- Covers a turning shaft between two conveyor strands, so that fingers, cloths and leads can't wind onto it.
- Shaft: hexagon, 10 mm across flats, up to 100 rpm, running through the middle.
- Ends: each sits in a round recess, 20.3 mm in diameter and 3 mm deep, centred on the shaft. The floors of the recesses are 221.5 mm apart.
- It is slid over the shaft during assembly and trapped there, and must not be squeezed when the strands are drawn together.
- Load: a hand leaning on it during cleaning, 100 N at mid-length.
- Dry hall, 10 to 40 °C. 200 a year.

A stock tube does this without any shaping. I take 6063 aluminium, 20 mm outside with a 2 mm wall, sawn and faced to 220.5 mm. That leaves 1 mm of end play between the recess floors, so the strands can't squeeze it, and each end stays at least 2 mm deep in its recess.

The 16 mm bore clears the hexagon's corners, 11.5 mm across, by 2.2 mm. A 100 N push at mid-length bends the tube by about 0.07 mm and stresses it to 12 MPa, so it can't touch the shaft.

It needs no screws: the recesses hold it with 0.15 mm of play all round.

The part in OpenSCAD (millimetres):

```openscad
// Guard tube.

$fn = 96;

GAUGE = 328;
HOUSING_Y = 31;
DISC_T = 2.5;
TUBE_D = 20;
TUBE_WALL = 2;
TUBE_SEAT = 3;
TUBE_END_PLAY = 1;
CASE_T = 40;
GEAR_PLATE_T = 8;
CASE_Y = HOUSING_Y + GEAR_PLATE_T;
CASE_BACK = CASE_Y + CASE_T;
TUBE_L = GAUGE - HOUSING_Y - DISC_T - CASE_BACK + 2 * TUBE_SEAT - TUBE_END_PLAY;

eps = 0.01;

bore = TUBE_D - 2 * TUBE_WALL;
outside = TUBE_D;
height = TUBE_L;

module sleeve() {
    difference() {
        cylinder(d = outside, h = height);
        translate([0, 0, -eps])
            cylinder(d = bore, h = height + 2 * eps);
    }
}

sleeve();
```
